Frame of a one-hand plastic pipe cutter: it cradles the pipe, carries the blade and forms the upper grip. Positions in mm from the lower handle's pivot, x towards the grips, y up, tool shut.

- Pipe to 42.2, lying 20 to 63 from the blade screw.
- Blade 2.3 thick plus 0.7 for a spring washer, on an M6 screw at (7.5, 50.5); head 13.6 wide, lock nut 10 across flats.
- Shut, the edge starts at (-33, 1), rises at 43° for 52, and must be covered. It opens 80°.
- Blade's 4 mm stop pin: 21 from the screw, at 38.5° when shut.
- Pivot sleeve 7.9 × 16.4 at (0, 0), with a 10.5 wide pawl at mid-length; handle fork 17.4 inside. This pawl's spring bears up against the body at (-13.8, 1.9).
- Drive pawl 16 wide, on the handle at (17, -2). With the handle 30° open, a nose on the lugs lifts this pawl, and the handle stands there until it is pulled on.
- Folding links, 9.1 across, behind the blade.
- 1.6 latch wire over the grip at (125, 37.1).
- Loads: sleeve 2,350 N, screw 4,700 N, grip 300 N.
- Wet, gritty use; 100,000 a year.

Cradle, cheeks, lugs and grip are one aluminium A380 die casting, which suits the volume and saves joints between them. The die parts in the middle plane. A slide from above forms the jaw and blade slots; one from below forms the pawl pocket, link room and hollow grip. Outer walls have 1.5° of draft and the cores at least 1.2°.

Draft would leave the blade slot tapered, so it is cast narrow and sawn parallel to 3.0 mm: 2.3 for the blade and 0.7 for the washer. The jaw slot is over 4 mm wide at the cradle, so the edge drops in and is covered.

The lugs are 16.4 mm over their faces and about 2.6 mm thick each. Under the sleeve they bear 2,350 / (2 × 2.57 × 8) = 57 MPa. A hexagonal pocket 3 mm deep keeps the nut from turning. A shoulder inside meets the stop pin at both ends of the swing. The latch groove has a sloping front and a steep rear wall, so the wire slides in and catches.

The model, in FreeCAD:

```python
"""Body."""

import FreeCAD as App
import Part
from FreeCAD import Vector
from math import atan2, copysign, cos, degrees, radians, sin, sqrt, tan

PIVOT = (0, 0)
BLADE_PIVOT = (7.5, 50.5)
BLADE_OPEN = 80
LINK_PIN = 4
SCREW = 6
PLAY = 0.1  # of a pin in its holes
NUT = (10, 5.2, 7)  # ISO 7040 M6: across flats, hexagon's height, whole height
WASHER_GAP = 0.7
SLEEVE = 8
STOP_RADIUS, STOP_ANGLE = 21, 38.5  # the blade's stop pin
DRAFT, CORE_DRAFT, CHANNEL_DRAFT = 1.5, 1.2, 2.2
EDGE, CORE_EDGE = 1.3, 0.7
CHEEK, JAW_STEP, LUG = 9.5, 0.7, 8.2
BODY_PLAN = [(-64, 7.4, 0), (-36, CHEEK, 150), (58, CHEEK, 600), (142, 8.7, 0)]
JAW_TIP = (-61.5, 39, 2.4)
CRADLE = [(-41.3, 20.7, 10), (-34, 20.6, 20), (-7.8, 14.7, 17), (-7.9, 46.5, 25)]  # the front seat takes pipe to 1 1/4 inch, 42.2 across (ASTM D1785)
CREST = [(-1.8, 60.5, 4), (19, 70.6, 12)]
GRIP_TOP = [(51.5, 66, 8), (85, 41.6, 105), (136.5, 36.8, 7)]
GRIP_UNDER = [(136.5, 13.8, 3.5), (122, 24.7, 12), (21, 38.8, 29.5)]
RIM = [(10.8, 12, 2), (-4.5, 12, 8), (-12, 17, 8), (-43, 12, 30)]
CHIN = (-44, -3.2, 47)
FORK_RECESS = [(-14.3, -7.3, 1.8), (-14.3, 13.5, 13), (2, 13.5, 1.8)]
JAW_INSIDE = [(2, 20, 1.8), (-26, 17, 20), (-44, 19, 10), (-54, 30, 1.8)]
RIM_END, JAW_END = 0.33, 0.2  # shares of the way from the tip to the chin
LUG_OUTLINE = [(-18, -6.8, 1.5), (-7, -6.8, 3), (-1.8, -11.8, 7.5), (7.5, -8.3, 10), (9.9, -3.3, 1.2), (8.2, -2.2, 0.5), (7.6, 5, 6),
               (10, 15, 1.5), (-18, 15, 1.5)]
GRIP_CROWN = 6.5
GROOVE = [(-3.5, 2, 0), (-0.5, -0.8, 1), (0.85, -0.8, 0.8), (1.15, 2, 0)]  # round the loop's wire: lead-in in front, a steep catch behind
THUMB_RAMP = [(-12, 30.5, 0), (1, 30.5, 0.5), (1, 41.5, 0.5), (-12, 46, 0)]
THUMB_SLOPE = 13
PANEL = [(5.8, 17.5, 2.5), (20, 38.5, 30), (44.5, 39.5, 2), (46.3, 64, 5), (19.5, 67.2, 10), (6.5, 60.5, 1)]
PANEL_DEPTH = 0.4
PLAIN_FIELD = [(19, 48.5, 1), (47, 45.5, 1), (48, 56, 1), (20, 59, 1)]
SCREW_FIELD = 8.5
DIAMOND, DIAMOND_PITCH, DIAMOND_TILT, DIAMOND_TAPER = (3.7, 2.2), (4.2, 2.5), -5, 64
NUT_FLATS, NUT_DEPTH = NUT[0] + 0.2, 3  # pocket for the ISO 7040 M6 nut
JAW_SLOT = [(-66, 26, 0), (-49, 18.8, 0.5), (-42, 7.3, 50), (-33, 0, 5), (-19.5, -3.8, 1.5), (-18, 4, 2), (-11, 7.3, 2), (-8.2, 7.3, 0),
            (-8.2, 100, 0), (-66, 100, 0)], (2, 0)
BLADE_SLOT = [(-15, 57, 0), (24, 57, 0), (24, 100, 0), (-15, 100, 0)], (2, 57)
BLADE_LAND = [(-15, 41, 0), (24, 41, 0), (24, 58, 0), (-15, 58, 0)], (0.95, 43)  # sawn to take blade and wave washer
CHEEK_ROOM = [(-10.6, 0, 0), (24, 0, 0), (24, 43, 0), (-9.4, 43, 1)], (2.6, 43)
PAWL_POCKET = [(-15.4, -40, 0), (15, -40, 0), (15, 14.6, 0), (-3, 7.2, 8), (-14.6, 2.2, 0.8)], (5.5, 6)
LINK_ROOM = (7.3, 25)
BRIDGE_X = 61  # where the opening in the crest ends
GRIP_ROOM = [(52, 62.6, 0), (84.3, 39.2, 107), (133.3, 33.8, 4.5), (135.3, -40, 0), (52, -40, 0)], (6.3, 25)
BLADE = 2.3
SAWN_SLOT, SLOT_SHIFT = BLADE + WASHER_GAP, -WASHER_GAP / 2
LOOP_HALF = 10.8
LOOP_KNEE, LOOP_TOP = (121, 11), (125, 37.1)
LOOP_BENDS = 2.4, 6, 8  # at the ends, the knees and the arch


def polar(centre, radius, angle):
    return centre[0] + radius * cos(radians(angle)), centre[1] + radius * sin(radians(angle))


def heading(a, b):
    return degrees(atan2(b[1] - a[1], b[0] - a[0]))


def between(a, b, share):
    return a[0] + (b[0] - a[0]) * share, a[1] + (b[1] - a[1]) * share


def path(corners, close=False):
    """A wire through the corners, each rounded by the radius that ends it."""
    points, count = [Vector(*c[:-1]) for c in corners], len(corners)
    bends = []
    for i, at in enumerate(points):
        radius = corners[i][-1]
        if not radius or (not close and i in (0, count - 1)):
            bends.append([at])
            continue
        back = (points[i - 1] - at).normalize()
        ahead = (points[(i + 1) % count] - at).normalize()
        half = back.getAngle(ahead) / 2
        reach = radius / tan(half)
        bends.append([
            at + back * reach,
            at + (back + ahead).normalize() * (radius / sin(half) - radius),
            at + ahead * reach,
        ])
    edges = []
    for i, bend in enumerate(bends):
        if len(bend) == 3:
            edges.append(Part.Arc(*bend).toShape())
        if close or i < count - 1:
            edges.append(Part.LineSegment(bend[-1], bends[(i + 1) % count][0]).toShape())
    return Part.Wire(edges)


def rounded(corners):
    """A closed outline on its plane, ready to extrude."""
    return Part.Face(path(corners, close=True))


def inset(corners, distance):
    """The closed outline with all its sides moved inwards."""
    around = list(zip([corners[-1], *corners[:-1]], corners, [*corners[1:], corners[0]]))
    area = sum(a[0] * b[1] - b[0] * a[1] for a, b, _ in around)
    left = distance if area > 0 else -distance
    moved = []
    for a, b, c in around:
        before, after = heading(a, b), heading(b, c)
        turn = radians(after - before)
        x, y = polar(b, left / cos(turn / 2), (before + after) / 2 + 90)
        moved.append((x, y, b[2] - left * copysign(1, sin(turn)) if b[2] else 0))
    return moved


def tapered(corners, height, taper):
    """A closed outline raised from the XY plane, its sides leaning in by the taper."""
    top = [(x, y, height, r) for x, y, r in inset(corners, height * tan(radians(taper)))]
    return Part.makeLoft([path(corners, close=True), path(top, close=True)], True, True)


def normal(face):
    """The face's outward normal at its middle."""
    u0, u1, v0, v1 = face.ParameterRange
    return face.normalAt((u0 + u1) / 2, (v0 + v1) / 2)


def slab(outline, plan, edge=EDGE):
    """Half a casting above the parting plane: drafted, as wide as its plan, its edge rounded."""
    section = [*plan, (plan[-1][0], -1, 0), (plan[0][0], -1, 0)]
    width = rounded([(x, 100, z, r) for x, z, r in section]).extrude(Vector(0, -200, 0))
    half = tapered(outline, 13, DRAFT).common(width)
    side = [e for f in half.Faces if normal(f).z > 0.9 for e in f.Edges]
    return half.makeFillet(edge, [e for e in side if sum(e.isSame(other) for other in side) == 1])


def station(spine, share):
    """The point and the direction at a share of the wire's length."""
    rest = share * spine.Length
    for edge in spine.OrderedEdges:
        if rest <= edge.Length + 1e-6:
            break
        rest -= edge.Length
    first, last = edge.ParameterRange
    at = first + (last - first) * rest / edge.Length
    return edge.valueAt(at), edge.tangentAt(at)


def crown(outline, plan, radius):
    """What rounds a grip along one edge: the radius grows from nothing at the head."""
    spine, sections = path(outline), []
    (x0, z0, _), (x1, z1, _) = plan[-2:]
    for k in range(15):
        at, ahead = station(spine, k / 14)
        r = 0.6 + (radius - 0.6) * (1 - (1 - min(k / 9, 1)) ** 2)
        half = z0 + (z1 - z0) * max(at.x - x0, 0) / (x1 - x0)
        middle = -r * (1 - sqrt(0.5))
        profile = [(-r, 0), (middle, middle), (0, -r), (3, -r), (3, 3), (-r, 3)]
        points = [at + Vector(-ahead.y * (up + 0.1), ahead.x * (up + 0.1), half + 0.15 + out) for out, up in profile]
        sections.append(Part.Wire([
            Part.Arc(*points[:3]).toShape(),
            *Part.makePolygon([*points[2:], points[0]]).Edges,
        ]))
    return Part.makeLoft(sections, True, False, False, 8)


def core(outline, width, pull, draft=CORE_DRAFT, edge=CORE_EDGE):
    """A slide's tongue: its side outline, widening by the draft along the pull, +1 up or -1 down."""
    half, y = width
    ends = [(y + pull * d, half + d * tan(radians(draft))) for d in (-0.9 * half / tan(radians(draft)), 110)]
    wedge = [(-200, *ends[0], 0), (-200, *ends[1], 0), (-200, ends[1][0], -ends[1][1], 0), (-200, ends[0][0], -ends[0][1], 0)]
    tongue = (
        rounded(outline).extrude(Vector(0, 0, 30)).translated(Vector(0, 0, -15))
        .common(rounded(wedge).extrude(Vector(400, 0, 0)))
    )
    if edge:
        sides = [f for f in tongue.Faces if abs(normal(f).z) > 0.9]
        tongue = tongue.makeFillet(edge, [e for f in sides for e in f.Edges if -39 < e.CenterOfMass.y < 99])
    return tongue


STOP_PIN = polar(BLADE_PIVOT, STOP_RADIUS, STOP_ANGLE)


def diamonds(field):
    """Staggered rows of studs on the panel's floor."""
    corners = [(DIAMOND[0] / 2, 0), (0, DIAMOND[1] / 2), (-DIAMOND[0] / 2, 0), (0, -DIAMOND[1] / 2)]
    stud = tapered([(*c, 0) for c in corners], PANEL_DEPTH - 0.05, DIAMOND_TAPER)
    tilt = App.Placement(Vector(*BLADE_PIVOT, 0), App.Rotation(Vector(0, 0, 1), DIAMOND_TILT))
    areas = field.Solids
    studs = []
    for i in range(-1, 11):
        for j in range(-26, 18):
            spot = Vector((i + j % 2 / 2) * DIAMOND_PITCH[0], j * DIAMOND_PITCH[1] / 2, CHEEK - PANEL_DEPTH)
            place = tilt * App.Placement(spot, App.Rotation())
            tips = [place.multVec(Vector(*c, PANEL_DEPTH)) for c in corners]
            if any(all(a.isInside(tip, 1e-6, True) for tip in tips) for a in areas):
                placed = stud.copy()
                placed.Placement = place
                studs.append(placed)
    return studs


def loop_groove():
    """Follows the loop's arch over the grip."""
    arch = path([
        (*LOOP_KNEE, LOOP_HALF, 0),
        (*LOOP_TOP, LOOP_HALF, LOOP_BENDS[2]),
        (*LOOP_TOP, -LOOP_HALF, LOOP_BENDS[2]),
        (*LOOP_KNEE, -LOOP_HALF, 0),
    ])
    rise = heading(LOOP_KNEE, LOOP_TOP)
    profile = path([(*polar(LOOP_KNEE, x, rise - 90), LOOP_HALF + y, r) for x, y, r in GROOVE], close=True)
    return arch.makePipeShell([profile], True, False, 1)


def body_skin():
    """The body as the two halves of its die form it."""
    rim_end, jaw_end = between(JAW_TIP, CHIN, RIM_END), between(JAW_TIP, CHIN, JAW_END)
    floor = Vector(0, 0, CHEEK - PANEL_DEPTH)
    panel = (
        rounded(PANEL).extrude(Vector(0, 0, 1)).translated(floor)
        .cut(Part.makeCylinder(SCREW_FIELD, 1, Vector(*BLADE_PIVOT, CHEEK - PANEL_DEPTH)))
    )
    plain = rounded(PLAIN_FIELD).extrude(Vector(0, 0, 1)).translated(floor)
    mouth = NUT_FLATS + 2 * (NUT_DEPTH + 1) * tan(radians(3))
    hexagon = [(*polar(BLADE_PIVOT, mouth / 2 / cos(radians(30)), 60 * i), 0) for i in range(6)]
    pocket = tapered(hexagon, NUT_DEPTH + 1, 3).translated(Vector(0, 0, -CHEEK - 1))
    pocket = pocket.makeFillet(0.5, [e for e in pocket.Edges if e.CenterOfMass.z > -CHEEK])
    ramp = (
        tapered(THUMB_RAMP, 4, -10)
        .rotated(Vector(THUMB_RAMP[1][0], 0, 0), Vector(0, 1, 0), -THUMB_SLOPE)
        .translated(Vector(0, 0, CHEEK + 0.1))
    )
    half = (
        slab([JAW_TIP, *CRADLE, *CREST, *GRIP_TOP, *GRIP_UNDER, *RIM, (*rim_end, 4)], BODY_PLAN)
        .fuse(slab([(*jaw_end, 1.8), CHIN, *FORK_RECESS, *JAW_INSIDE], [(x, z - JAW_STEP, r) for x, z, r in BODY_PLAN]))
        .fuse(slab(LUG_OUTLINE, [(-30, LUG, 0), (30, LUG, 0)], 0.8))
        .cut(crown([*GRIP_TOP[:2], (*between(*GRIP_TOP[1:], 1.1), 0)], BODY_PLAN, GRIP_CROWN))
        .cut(ramp)
        .cut(panel)
        .fuse(diamonds(panel.cut(plain)))
    )
    return half.fuse(half.mirror(Vector(0, 0, 0), Vector(0, 0, 1))).cut(loop_groove()).cut(pocket)


def body_cores():
    """The slide from above (blade slot) and the slide from below (pawls, links, grip).
    The shoulder between blade slot and link room stops the blade's pin at both ends of its swing."""
    closed, opened = STOP_PIN, polar(BLADE_PIVOT, STOP_RADIUS, STOP_ANGLE - BLADE_OPEN)
    shoulder = [(x - LINK_PIN / 2 - 0.02, y) for x, y in (opened, closed)]
    links = [(*between(*shoulder, -2.7), 0), (*between(*shoulder, 1.5), 0), (BRIDGE_X - 0.5, 77, 0), (BRIDGE_X + 2, -40, 0)]
    above = (
        core(*JAW_SLOT, 1)
        .fuse(core(*BLADE_SLOT, 1, edge=0))
        .fuse(core(*BLADE_LAND, 1, edge=0).translated(Vector(0, 0, SLOT_SHIFT)))
    )
    below = (
        core(*CHEEK_ROOM, -1)
        .fuse(core(*PAWL_POCKET, -1))
        .fuse(core(links, LINK_ROOM, -1))
        .fuse(core(*GRIP_ROOM, -1, CHANNEL_DRAFT, 2.8))
    )
    return above, below


BODY_HOLES = [(PIVOT, SLEEVE), (BLADE_PIVOT, SCREW + PLAY)]

body = body_skin()
for slide in body_cores():
    body = body.cut(slide)
sawn = rounded(BLADE_LAND[0]).extrude(Vector(0, 0, SAWN_SLOT))
body = body.cut(sawn.translated(Vector(0, 0, SLOT_SHIFT - SAWN_SLOT / 2)))
for place, size in BODY_HOLES:
    body = body.cut(Part.makeCylinder(size / 2, 40, Vector(*place, -20)))

result = body.removeSplitter()
Part.show(result)
```
